A camera in a dry hull tilts 45 degrees each way about a cross axis, turned by a micro servo. This bracket holds the servo and the far pivot. Origin on the tilt axis; x to port, y aft, z up.
- Bolts to a disc whose front face is at y 26; 2.2 mm tapping screws come from behind at x -8 and 16, z -13.
- Servo: body 22.8 (y) by 12.2 (z), from y -6 to 16.8. The port faces of its ears lie at x 22, with 2.2 mm screws at y -8.4 and 19.2. Its horn, 17 across and already fitted, sits at x 29, so it must go in from above.
- Far pivot: a 2.2 mm screw with a bush, entering from starboard on the axis.
- At the axis the moving cradle and horn leave x -18.5 to 29. Ahead of it the cradle's two bars cross that room and swing with the camera. With the camera level they lie at y -11.4 to -6.4, the lower at z -15.5 to -10.5 and ending at x 19.5, the upper at z 16 to 23.5. The camera reaches no further aft.
- Stall torque 0.2 N m. 500 a year.

Two walls at different distances from a common foot, with screws from two directions, would take several set-ups to mill, and 500 a year hardly pay for a mould. Printed in PA12 powder it is one piece, and nylon holds tapping screws well in 1.8 mm pilots.

The foot is a bar 8 mm deep and 10 high against the disc, from x -18 to 27. At its port end stands a wall 5 mm thick behind the servo's ears. Its cut-out is 23.2 mm long and open at the top, so servo and horn drop in together. Below the servo 4 mm of wall remain. The stall torque puts 0.2 / 0.0276 = 7 N on each ear screw.

At the other end a tapering arm, 6 mm thick, rises to an 8 mm boss on the axis, which takes the pivot screw. It keeps 0.5 mm from the moving cradle. With the camera tilted fully down, the cradle's lower bar passes 4 mm under the arm.

The model, in FreeCAD:

```python
"""Servo mount."""

import FreeCAD as App
import Part
from FreeCAD import Vector

TAPPING_PILOT = 1.8
FRONT_DISC_Y = 55
TILT_Y = 29
SERVO_SIZE = (22.5, 22.8, 12.2)
SERVO_NOSE = 6
SERVO_EAR_X, SERVO_EAR_T, SERVO_EAR_SPAN, SERVO_HOLES = 20, 2, 32, 27.6
SERVO_MID = SERVO_SIZE[1] / 2 - SERVO_NOSE
CHEEK_T = 2.5
IDLER_X = -21
IDLER_WALL = 6
IDLER_GAP = 0.5
MOUNT_WALL, SERVO_WALL, MOUNT_FOOT, MOUNT_SCREW_X, MOUNT_SCREW_Z = 4, 5, (8, 10), (-8, 16), -13


def plate(points, x, thickness):
    """A plate from x along +x, its outline through (y, z) or (y, z, corner radius)."""
    corners = [Vector(x, p[0], p[1]) for p in points]
    solid = Part.Face(Part.makePolygon(corners + corners[:1])).extrude(Vector(thickness, 0, 0))
    for y, z, radius in (p for p in points if len(p) > 2):
        middle = Vector(x + thickness / 2, y, z)
        edge = min(solid.Edges, key=lambda e: e.CenterOfMass.distanceToPoint(middle))
        solid = solid.makeFillet(radius, [edge])
    return solid


def rod(d, start, end):
    start, end = Vector(*start), Vector(*end)
    return Part.makeCylinder(d / 2, (end - start).Length, start, end - start)


def block(xs, ys, zs):
    return Part.makeBox(xs[1] - xs[0], ys[1] - ys[0], zs[1] - zs[0], Vector(xs[0], ys[0], zs[0]))


def about(size, centre=0):
    return centre - size / 2, centre + size / 2


back, (low, high), wall_x, idler_x = FRONT_DISC_Y - TILT_Y, about(MOUNT_FOOT[1], MOUNT_SCREW_Z), SERVO_EAR_X + SERVO_EAR_T, IDLER_X + CHEEK_T + IDLER_GAP
nose, half = SERVO_MID - SERVO_EAR_SPAN / 2 - 0.5, SERVO_SIZE[2] / 2 + 0.2

foot = block((idler_x, wall_x + SERVO_WALL), (back - MOUNT_FOOT[0], back), (low, high))
servo_wall = plate([(nose, MOUNT_WALL, 2), (nose, -half - MOUNT_WALL, 5), (SERVO_MID, -half - MOUNT_WALL), (back - MOUNT_FOOT[0], low), (back, low), (back, MOUNT_WALL)], wall_x, SERVO_WALL)
servo_wall = servo_wall.cut(block((wall_x, wall_x + SERVO_WALL), about(SERVO_SIZE[1] + 0.4, SERVO_MID), (-half, half)))
idler_wall = plate([(-2, -3), (back - MOUNT_FOOT[0], low), (back, low), (back, high), (1.5, 3.5)], idler_x, IDLER_WALL)
idler_boss = rod(2 * MOUNT_WALL, (idler_x + IDLER_WALL, 0, 0), (idler_x, 0, 0))
mount = foot.multiFuse([servo_wall, idler_wall, idler_boss]).removeSplitter()

holes = [rod(TAPPING_PILOT, (idler_x, 0, 0), (idler_x + IDLER_WALL, 0, 0))]
for y in about(SERVO_HOLES, SERVO_MID):
    holes.append(rod(TAPPING_PILOT, (wall_x, y, 0), (wall_x + SERVO_WALL, y, 0)))
for x in MOUNT_SCREW_X:
    holes.append(rod(TAPPING_PILOT, (x, back, MOUNT_SCREW_Z), (x, back - MOUNT_FOOT[0], MOUNT_SCREW_Z)))
for hole in holes:
    mount = mount.cut(hole)

result = mount
Part.show(result)
```
